- Carries one short step of the fitting instructions on the outside of a server rail.
- It goes on a flat, zinc-plated steel web, 34.2 mm high between its bends.
- Datum: the front end of the rail's rear member. Two of these labels share the space from x = 115 to x = 200 mm, between two longer labels.
- Another member slides 0.7 mm behind the web, so nothing may catch on that side.
- Handled at installation, then left in a dry room.
- Two in each kit: 200,000 a year.

Rivet tails could catch on the member that slides 0.7 mm behind the web, so a riveted plate is out. A self-adhesive PET film, 0.2 mm thick, needs no holes.

Two labels have to share 85 mm. At 38 mm long each, they leave 3 mm between neighbours, enough to place them by hand without overlapping. The height is 25 mm, so on a 34.2 mm web the edges stay 4.6 mm clear of the bends, where film would lift.

The corners have a 1 mm radius, because square corners peel first. A steel-rule die cuts the outline from printed film.

The model, in CadQuery:

```python
"""Short label. x = 0 is its own front end, 118 or 159 mm behind the brief's datum; y = 0 is the glued face."""

import cadquery as cq

LABEL_H, LABEL_T = 25, 0.2
LABEL_LS = {"short": 38, "medium": 62, "long": 93}


def make_label(size):
    return (
        cq.Workplane("XY")
        .box(LABEL_LS[size], LABEL_T, LABEL_H, centered=(False, False, True))
        .edges("|Y")
        .fillet(1)
    )


result = make_label("short")
```
